- Two of these hold the rod eye of the actuator that lifts a floor robot's squeegee.
- The eye's pin is 6 mm in diameter, with its axis 38 mm in front of an upright 8 mm stainless plate that carries the lugs.
- The rod is 20 mm across and passes between them. Side cheeks stand 20 mm each side of the middle.
- Pull: up to 1,500 N for the pair, at most 45° off the plate's normal.
- The eye turns a little on the pin as the squeegee rises.
- Constant splash of dirty water. 600 a year.

Each lug takes 750 N. At 45° that splits into 530 N straight out and 530 N across, and the cross part bends the root with 530 x 38 = 20.1 N m. A flat plate 24 mm wide and 4 mm thick sees 52 MPa from bending and 6 MPa from the direct pull, far below the yield of stainless 304. The pin presses on the hole with 750/(4 x 6) = 31 MPa, which suits a slow joint.

The shape is a laser-cut tongue, 50 mm long, with a square foot for welding to the plate. Its free end is a 12 mm radius round the pin. The hole is 6.3 mm, so the pin slips in by hand. Tumbling takes off the burrs.

At 4 mm thick, each lug fits in the 10 mm between rod and cheek with room on both sides.

The model, in FreeCAD:

```python
"""Head lug, drawn lying flat. The pin's axis is z, through the origin; the foot meets the upright plate at y = -38."""

import FreeCAD as App
import Part
from FreeCAD import Vector

LUG_T = 4
LUG_W = 24
HEAD_X = 272
RAM_X = (86, 234)

rise = HEAD_X - RAM_X[1]

r = LUG_W / 2
z = -LUG_T / 2
foot = Part.makePolygon([Vector(-r, 0, z), Vector(-r, -rise, z), Vector(r, -rise, z), Vector(r, 0, z)])
head = Part.Arc(Vector(r, 0, z), Vector(0, r, z), Vector(-r, 0, z)).toShape()
plate = Part.Face(Part.Wire(foot.Edges + [head])).extrude(Vector(0, 0, LUG_T))

pin_hole = Part.makeCylinder(3.15, LUG_T + 2, Vector(0, 0, z - 1))

result = plate.cut(pin_hole)
Part.show(result)
```
